- Two small ball bearings share one shaft in a robot's belt drive. This part holds their inner rings apart.
- Datum: shaft axis, top face of the lower bearing.
- Shaft diameter 8 mm; the upper bearing starts 4 mm above the datum.
- The bearings' inner rings are 11.5 mm across; their outer rings, which stand still, begin at 16 mm. The outer rings carry shields that reach in to 11.6 mm, 0.3 mm below the rings' faces.
- A screw in the shaft's end clamps the stack with about 4 kN.
- It turns with the shaft, in the dry.
- Yearly need: 500.

The sleeve must pass 4 kN from one inner ring to the other and touch nothing that stands still. An outside of 11 mm stays within the 11.5 mm rings and 2.5 mm clear of the outer ones. The shields come closest: their edge is 0.3 mm outside the sleeve and 0.3 mm below its end, so it clears them too. The bore is 8.1 mm, so it slides on and leaves the bearings to centre themselves on the shaft.

That leaves 43.5 mm² of section, and 4,000 / 43.5 is about 92 N/mm², easy for steel; a plastic sleeve would creep and let the clamping go.

Length is the size that matters, at 4 mm with square ends, because a skewed face would tilt the rings. Turning and parting off from free-cutting bar gives both in one chucking. Tumbling breaks the edges, and the ring is blackened.

The part in OpenSCAD (millimetres):

```openscad
// Idler spacer.

$fn = 96;

BEARING = [8, 19, 6];
SPACER_H = 4;
IDLER_SHOULDER = 11;

eps = 0.01;

module tube(bore, outside, low, high) {
    translate([0, 0, low])
        difference() {
            cylinder(d = outside, h = high - low);
            translate([0, 0, -eps])
                cylinder(d = bore, h = high - low + 2 * eps);
        }
}

tube(BEARING[0] + 0.1, IDLER_SHOULDER, 0, SPACER_H);
```
